This is the floor of a benchtop centrifuge, closing a housing with 2.5 mm walls, 228 mm square outside with a front bay 136 wide, centred on x 20.5, to y −142 (mm from the shaft's axis at the underside, y back, z up). It carries M4 rubber buffers at radius 64, at 90°, 210° and 330°, z 9, passing up to 12 N; the bowl and housing, by 3.5 mm screws at (±70, −94) and (±100, 64), z 79; M4 feet at (±93, ±96); the mains board, by 2.9 mm screws at (±50, −80±23), z 7, trimmed from below at (5, −98); cable ties for the mains wires, at (78, 36) and (78, −12); and a C14 inlet, 27.5×32, at x 68, z 25, in a rear housing notch 43.6×47.3, narrowing 2° a side. Indoors at 5 to 40 °C, cooling air enters through it, a 10×41 spout passes it at (−96, 0), plugs get pulled, and 20,000 are needed yearly.

Mains parts sit on this floor, so it is flame-retardant ABS, and one injection moulding puts all the mounting points in a single piece. The floor is 2.5 mm thick, with a rim, 7 mm high from the underside, that fits inside the housing with 0.3 mm of play.

The buffers' load would flex a bare floor. Ribs 10 mm high therefore tie the three buffer seats to each other and to the screw posts. They are 1.5 mm thick, 0.6 of the floor, to limit sink marks.

The four posts rise 79 mm and are hollow from below. The screw heads bear near the top, so short screws do.

Air enters through 3 mm slots, too narrow for a finger. A tongue at the rear fills the housing's notch and holds the inlet. Two gussets behind it reach about 4 mm above the notch, inside the housing's wall, so that wall helps to take a pull on the plug. Slots and wells open along the mould's pull; the inlet's window needs a slide.

The part in CadQuery (millimetres):

```python
"""Base. Its underside lies at z = 9, so heights here are 9 mm more than those measured from the underside."""

from math import cos, radians, sin, tan
import cadquery as cq

WALL, DRAFT = 2.5, 1
LEAN = tan(radians(DRAFT))
WIDTH, CORNER_R = 228, 14
BOTTOM_Z = 9
BOSS_X = 20.5
BOSS_W = 136
BOSS_FRONT = -142
BOSS_CORNER_R = 15
FRONT_POST, REAR_POST = (70, -94), (100, 64)  # case screws
POSTS = [(side * x, y) for x, y in (FRONT_POST, REAR_POST) for side in (-1, 1)]
POST_BORE = 8
POST_WALL = 2
EAR_Z = 88
RIB = 1.5
CASE_HOLE = 3.9


def polar(r, angle):
    return r * cos(radians(angle)), r * sin(radians(angle))


def on_wall(facing, along, z):
    """A place on the drafted outer wall that faces this many degrees from +x; its z points out and its y up."""
    wall = cq.Plane((WIDTH / 2 - (z - BOTTOM_Z) * LEAN, along, z), (0, 1, 0), (1, 0, LEAN))
    return cq.Location((0, 0, 0), (0, 0, 1), facing) * cq.Location(wall)


INLET_X, INLET_Z = 68, 34  # in the rear wall
INLET_AT = on_wall(90, -INLET_X, INLET_Z)
INLET_CUT, INLET_PANEL = (27.5, 32), 3  # IEC 60320 C14 with a fuse drawer
TONGUE_W, TONGUE_H, TONGUE_LAP = 43, 47, 4.5  # the base's tongue carries the inlet, and is keyed to the housing at its top
TONGUE_BACK = INLET_AT * cq.Location((0, 0, -INLET_PANEL)) * cq.Location((0, 0, 0), (1, 0, 0), 1.5 * DRAFT)
FEET = [(x, y) for x in (-93, 93) for y in (-96, 96)]
MOTOR_L = 64
MOTOR_Z = 100
BRACKET_T = 3
MOUNT_R = 64
MOUNTS = [polar(MOUNT_R, angle) for angle in (90, 210, 330)]
BUFFER_H = 15
BUFFER_SEAT = 2
MOTOR_FOOT_Z = MOTOR_Z - MOTOR_L
BRACKET_Z = MOTOR_FOOT_Z - BRACKET_T
BUFFER_Z = BRACKET_Z - BUFFER_H
SPOUT = (-96, 0)
SPOUT_L = 38
SPOUT_W = 7
SPOUT_WALL = 1.6
FLOOR_Z, BASE_PLAY, RIM_H, RIB_DEPTH, RING_RIB_D = BOTTOM_Z + WALL, 0.3, 7, 10, 18
BOARD_AT = (0, -80, 16)
BOARD_PILOT_L = 5.5
BOARD_HOLES = [(x, y) for x in (-50, 50) for y in (-23, 23)]
BOARD_POSTS = [(BOARD_AT[0] + x, BOARD_AT[1] + y) for x, y in BOARD_HOLES]
TRIMMER, TRIMMER_HOLE = (5, -18), 4  # set from below through board and base, with the case shut
BRIDGES = [(78, 36), (78, -12)]  # for cable ties
BRIDGE_H, BRIDGE_GAP = 15, 8
VENT_W, VENT_PITCH = 3, 7
VENT_BANKS = [((0, -2), 5, 44), ((48, 38), 4, 34), ((-35, 88), 7, 30), ((22, 88), 3, 30), ((96, 12), 3, 70)]  # middle, slots, length
TOWERS = [*[(p, EAR_Z, WALL, POST_BORE, CASE_HOLE) for p in POSTS], *[(p, BUFFER_Z, BUFFER_SEAT, 9, 4.4) for p in MOUNTS]]  # place, top, roof, bore, hole


def tapered(d, height, draft=DRAFT):
    """Radii and height of a drafted post that is d across at its tip."""
    return d / 2 + height * tan(radians(draft)), d / 2, height


def rounded(w, l, r):
    return cq.Sketch().rect(w, l).vertices().fillet(r)


def footprint(inset, z, lean):
    """The drafted block of the case and its front boss, drawn in by inset."""
    case = (
        cq.Workplane("XY", origin=(0, 0, z))
        .placeSketch(rounded(WIDTH - 2 * inset, WIDTH - 2 * inset, CORNER_R - inset))
        .extrude(RIM_H, taper=lean)
    )
    boss = (
        cq.Workplane("XY", origin=(BOSS_X, BOSS_FRONT / 2, z))
        .placeSketch(rounded(BOSS_W - 2 * inset, -BOSS_FRONT - 2 * inset, BOSS_CORNER_R - inset))
        .extrude(RIM_H, taper=lean)
    )
    return case.union(boss)


def tongue():
    """Outline of the base's tongue, seen from behind."""
    top_w = TONGUE_W - 2 * TONGUE_H * tan(radians(2 * DRAFT))
    return (
        cq.Workplane("XZ", origin=(INLET_X, WIDTH / 2, BOTTOM_Z))
        .polyline([(-TONGUE_W / 2, 0), (TONGUE_W / 2, 0), (top_w / 2, TONGUE_H), (-top_w / 2, TONGUE_H)])
        .close()
    )


def bridge_window(x, y):
    return (
        cq.Workplane("XY", origin=(x, y, BOTTOM_Z))
        .rect(BRIDGE_GAP, BRIDGE_GAP)
        .extrude(WALL + BRIDGE_H - 2, taper=3)
    )


def inlet_wall():
    """The base's tongue: it fills the housing's notch, and two gussets reach up behind the housing's wall to take the pull of the cord's plug."""
    wall = (
        tongue()
        .extrude(2 * WALL, both=True)
        .intersect(cq.Workplane(cq.Plane(INLET_AT)).rect(100, 100).extrude(-20))
        .intersect(cq.Workplane(cq.Plane(TONGUE_BACK)).rect(100, 100).extrude(20))
    )
    gusset_h = TONGUE_H + TONGUE_LAP - WALL
    slope = (
        cq.Workplane("YZ", origin=(INLET_X, 0, 0))
        .polyline([
            (WIDTH / 2 - 18, FLOOR_Z),
            (WIDTH / 2, FLOOR_Z),
            (WIDTH / 2, FLOOR_Z + gusset_h),
            (WIDTH / 2 - 18 + 0.18 * gusset_h, FLOOR_Z + gusset_h),
        ])
        .close()
        .extrude(TONGUE_W / 2, both=True)
    )
    housing = (
        cq.Workplane(cq.Plane(INLET_AT * cq.Location((0, BOTTOM_Z + TONGUE_H - INLET_Z, -WALL - BASE_PLAY))))
        .box(TONGUE_W, TONGUE_H, WALL, centered=(True, False, False))
    )
    for side in (-1, 1):
        gusset = (
            cq.Workplane("XY", origin=(INLET_X + side * (TONGUE_W / 2 - 4), WIDTH / 2 - 11, FLOOR_Z))
            .rect(2.2, 18)
            .extrude(gusset_h, taper=0.5)
            .intersect(slope)
            .cut(housing)
        )
        wall = wall.union(gusset)
    opening = (
        cq.Workplane("XZ", origin=(INLET_X, WIDTH / 2, INLET_Z))
        .placeSketch(rounded(*INLET_CUT, 1.5))
        .extrude(2 * INLET_PANEL)
    )
    return wall.cut(opening)


base = footprint(WALL + BASE_PLAY, BOTTOM_Z, DRAFT).cut(footprint(WALL + BASE_PLAY + 2.2, FLOOR_Z, -DRAFT))

reach = WIDTH / 2 - WALL - 1.5
rear, left, right = MOUNTS
ribs = [((-reach, left[1]), (reach, left[1])), POSTS[2:], (rear, (0, reach)), (rear, left), (rear, right), (left, POSTS[0]), (right, POSTS[1])]
for start, end in ribs:  # they tie the buffers to each other and to the posts
    run = cq.Vector(*end) - cq.Vector(*start)
    middle = cq.Vector(*start, FLOOR_Z) + run * 0.5
    base = base.union(
        cq.Workplane(cq.Plane(middle, run, (0, 0, 1)))
        .rect(run.Length, RIB)
        .extrude(RIB_DEPTH, taper=DRAFT)
    )
for x, y in MOUNTS:  # and go round each buffer
    base = base.union(cq.Workplane(obj=cq.Solid.makeCone(*tapered(RING_RIB_D + 2.4, RIB_DEPTH), cq.Vector(x, y, FLOOR_Z))))
for x, y in MOUNTS:
    base = base.cut(
        cq.Workplane(obj=cq.Solid.makeCone(RING_RIB_D / 2 - RIB_DEPTH * LEAN, RING_RIB_D / 2, RIB_DEPTH, cq.Vector(x, y, FLOOR_Z)))
    )

for (x, y), top, roof, bore, hole in TOWERS:
    foot = cq.Vector(x, y, BOTTOM_Z)
    base = (
        base.union(cq.Workplane(obj=cq.Solid.makeCone(*tapered(bore + 2 * POST_WALL, top - BOTTOM_Z), foot)))
        .cut(cq.Workplane(obj=cq.Solid.makeCone(*tapered(bore, top - roof - BOTTOM_Z), foot)))
        .cut(cq.Workplane("XY", origin=(x, y, BOTTOM_Z)).circle(hole / 2).extrude(top))
    )

for x, y in BOARD_POSTS:
    base = base.union(cq.Workplane(obj=cq.Solid.makeCone(*tapered(6, BOARD_AT[2] - FLOOR_Z), cq.Vector(x, y, FLOOR_Z))))
base = (
    base.cut(cq.Workplane("XY", origin=(0, 0, BOARD_AT[2])).pushPoints(BOARD_POSTS).circle(1.15).extrude(-BOARD_PILOT_L))
    .cut(cq.Workplane("XY", origin=(0, 0, BOTTOM_Z)).pushPoints(FEET).circle(2.2).extrude(WALL))
    .cut(
        cq.Workplane("XY", origin=(BOARD_AT[0] + TRIMMER[0], BOARD_AT[1] + TRIMMER[1], BOTTOM_Z))
        .circle(TRIMMER_HOLE / 2)
        .extrude(WALL)
    )
)

for x, y in BRIDGES:  # each over a window that forms its underside
    bridge = (
        cq.Workplane("XY", origin=(x, y, FLOOR_Z))
        .rect(BRIDGE_GAP / 2, BRIDGE_GAP + 4)
        .extrude(BRIDGE_H, taper=DRAFT)
    )
    base = base.union(bridge).cut(bridge_window(x, y))

for (x, y), count, length in VENT_BANKS:
    base = base.cut(
        cq.Workplane("XY", origin=(x, y, BOTTOM_Z))
        .rarray(VENT_PITCH, 1, count, 1)
        .slot2D(length, VENT_W, 90)
        .extrude(WALL)
    )
spout_grow = SPOUT_WALL + 0.6
base = base.cut(
    cq.Workplane("XY", origin=(*SPOUT, BOTTOM_Z))
    .slot2D(SPOUT_L + 2 * spout_grow, SPOUT_W + 2 * spout_grow, 90)
    .extrude(WALL)
)

base = base.cut(  # the tongue takes the rim's place
    cq.Workplane("XY", origin=(INLET_X, WIDTH / 2, FLOOR_Z))
    .box(TONGUE_W - 2, 12, RIM_H, centered=(True, True, False))
)
base = base.union(inlet_wall())

result = base
```
